Design the long side wall of a welding table 3000 mm long. It stiffens the top and offers fixing points on the side, the lowest at least 130 mm below the table surface.

Measure down from that surface and along from mid-length. The 15 mm top plate butts against the inner face, flush with the upper edge. End walls 15 mm thick meet the inner face at both ends, and 10 mm ribs meet it at ±125, ±675 and ±1275 mm. Three leg seats, 18 mm thick, join the inner face flush with the lower edge, centred near 0 and ±1380 mm. The middle one pushes up with as much as 8.4 kN.

Fittings need bores of 28.00 to 28.15 mm at 100 ± 0.05 mm, in line with the top's grid. Bolts grip 29.1 to 31 mm including a 15 mm accessory, and their balls spread to 35 mm across behind the bore. The welder leans against this wall. Yearly need: 400.

The wall is 200 mm high, with bore rows 50, 100 and 150 mm below the surface. The lowest row passes the 130 mm limit. Balls spread behind it reach 167.5 mm down, and the leg seats begin at 182 mm, so 14.5 mm stays free.

The outer rows have 30 bores each and the middle row 29, shifted by 50 mm. Thickness is 15 mm, which with a 15 mm accessory falls inside the bolts' grip. Every bore has a 1 mm chamfer outside as a lead-in and a 2 mm chamfer inside, where the balls bear.

It is S355 plate, laser cut with stock on it and welded into the box. After stress relief it is faced square, milled flush with the top and bored in place, so its grid lines up with the top's whatever the welds have pulled. The outer edges have 2 mm chamfers, since the welder leans on them. Shallow engraved lines cross the upper edge every 100 mm.

The model, in CadQuery:

```python
"""Long apron. Its upper edge lies flush beside the top plate.

The table surface is at y = 100, the inner face at z = 0 and the outer face at z = 15.
"""

import cadquery as cq

BORE, PITCH, PLATE, SINK = 28, 100, 15, 1
BALL_SEAT = 2  # the chamfer behind each bore, on which a bolt's balls bear
LENGTH = 3000
APRON = 200
EDGE = 2
LINE = 0.5  # depth of the engraved grid lines


def grids(length, width):
    """Columns and rows of the square grid, and of the one that lies between its bores."""
    return [(length // PITCH - k, width // PITCH - k) for k in (0, 1)]


def lines(length):
    return [i * PITCH - length / 2 for i in range(1, length // PITCH)]


def turned(points):
    """A solid of revolution about z from (radius, height) points."""
    return cq.Workplane("XZ").polyline(points).close().revolve(360, (0, 0, 0), (0, 1, 0))


def bores(length, width):
    """The diagonal grid of bores, chamfered on both sides."""
    r = BORE / 2
    bore = turned(
        [(0, 0), (r + BALL_SEAT, 0), (r, BALL_SEAT), (r, PLATE - SINK), (r + SINK, PLATE), (0, PLATE)]
    ).val()
    return [
        cq.Workplane("XY").rarray(PITCH, PITCH, n, m).eachpoint(lambda loc: bore.moved(loc))
        for n, m in grids(length, width)
    ]


result = (
    cq.Workplane("XY")
    .box(LENGTH, APRON, PLATE, centered=(True, True, False))
    .edges("|Z or >Z")
    .chamfer(EDGE)
)
engraving = (
    cq.Workplane("XY")
    .pushPoints([(x, APRON / 2) for x in lines(LENGTH)])
    .polygon(4, 2 * LINE)
    .extrude(PLATE)
)
result = result.cut(engraving)
for grid in bores(LENGTH, APRON):
    result = result.cut(grid)
```
